Three of these carry each base of a telescopic floor track. The load overhangs the front, so the front one is pressed down while the rear one is pulled up.

Datum: the part's middle; x runs along the track.
- Two base tubes, each 120 mm wide, stand on it at y = ±220 mm.
- M24 levelling screws at x = ±65, y = ±330 mm bear on floor plates below and must hold their setting.
- M20 hold-down studs rise from the floor plates at x = 0, y = ±330 mm.
- The base must shift 4 mm each way in y when the tracks are set parallel.
- Load: 31 kN down in front, 7.6 kN up at the rear.
- 72 needed a year.

Half of the 31 kN goes to each end, 50 mm outside the tube's wall. That is 0.78 kN m on a plate 270 mm wide; at 20 mm thick the stress is 43 MPa. The hold-down nuts bend the plate harder. At 100 N m each pulls with about 25 kN, midway between two levelling screws 130 mm apart: 0.81 kN m. If only the 80 mm of plate outside the tube carries this, less the slot's 30 mm, the stress is 244 MPa; S355 of this thickness yields at 345 MPa. That holds, but the plate must not be made thinner on the strength of the 43 MPa, nor the nuts tightened beyond 100 N m. I choose S355 plate, 270 x 720 x 20 mm, laser-cut and welded under the tubes.

The levelling screws turn in the foot itself, so their four holes are tapped M24 through the full 20 mm and take a lock nut on top. The studs stand fixed in the floor plates, so their holes are slots: 22 mm wide and 8 mm longer than wide, across the track. That gives the 4 mm each way. The 720 mm length leaves 30 mm of plate outside the screw centres.

CAD program (CadQuery, mm):

```python
"""Foot."""

import cadquery as cq


def both(size):
    return (-size, size)


def grid(xs, ys):
    return [(x, y) for x in xs for y in ys]


CLEARANCE = {5: 5.5, 6: 6.6, 8: 9, 10: 11, 12: 13.5, 16: 17.5, 20: 22}
FOOT = (270, 720, 20)
FOOT_SCREW_Y = 330
LEVELLER_X = 65
LEVELLERS, HOLD_DOWNS = grid(both(LEVELLER_X), both(FOOT_SCREW_Y)), grid([0], both(FOOT_SCREW_Y))  # the hold-down nuts take 100 N m
FOOT_SHIFT = 4


def plate(size, corner=5, bores=()):
    """A cut plate on z = 0. bores: (points, diameter)."""
    part = cq.Workplane("XY").box(*size, centered=(True, True, False)).edges("|Z").fillet(corner)
    for points, d in bores:
        part = part.faces(">Z").workplane(origin=(0, 0, 0)).pushPoints(points).hole(d)
    return part


result = (
    plate(FOOT, bores=[(LEVELLERS, 24)])
    .faces(">Z")
    .workplane(origin=(0, 0, 0))
    .pushPoints(HOLD_DOWNS)
    .slot2D(2 * FOOT_SHIFT + CLEARANCE[20], CLEARANCE[20], 90)
    .cutThruAll()
)
```
